A benchtop coater has its touch screen and buttons in a recess of the front panel. The recess is a 1.5 mm steel sheet folded to a right angle, open at both ends. We need the piece that closes an end; with one at each end that is 80 a year.

Measure from the front panel's back face and from the middle of the recess's height. The panel's opening is 206 mm high. From its upper and lower edges the visible faces of the folded sheet run back at 45° and meet 103 behind the panel. The sheet ends flush with the ends of the opening, and the closing piece stands against it there.

Hands press on screen and buttons, and the piece helps to hold the sheet to the panel. Solvent is wiped about in the recess and must not get through the joints into the electrics.

The end of the recess is a right-angled triangle, so a flat laser-cut triangle of 1.5 mm DC01 closes it. The same steel as panel and folded sheet lets all three be welded into one piece, which seals the joints, and be powder-coated together.

The welds go on from behind, where they don't show, and need an edge to sit on. The folded sheet's back faces would meet 103 + 1.5 x √2 = 105.1 mm behind the panel. I take the cheek to 108, so it stands proud of the sheet by (108 - 105.1) / √2 = 2 mm along both slopes. Its rear corner is rounded to R3.

Along the panel it is 212 long, 3 past the opening at each end. The two tips are cut off 2 mm wide, since sharp points would burn away in welding. Being flat and symmetrical, one shape serves left and right.

The model, in build123d:

```python
"""Console cheek."""

from build123d import *

SHEET = 1.5
RECESS_DEPTH = 103


def outline(points, plane=Plane.XY):
    """A closed outline; a third number rounds that corner."""
    with BuildSketch(plane) as sketch:
        Polygon(*[p[:2] for p in points], align=None)
        for x, y, radius in (p for p in points if len(p) > 2):
            fillet(sketch.vertices().sort_by_distance((x, y, 0))[0], radius)
    return sketch.sketch


with BuildPart() as part:
    reach = RECESS_DEPTH + 5  # leaves a land for the weld
    extrude(outline([(0, -reach + 2), (2, -reach + 2), (reach, 0, 3), (2, reach - 2), (0, reach - 2)]), SHEET)

result = part.part
```
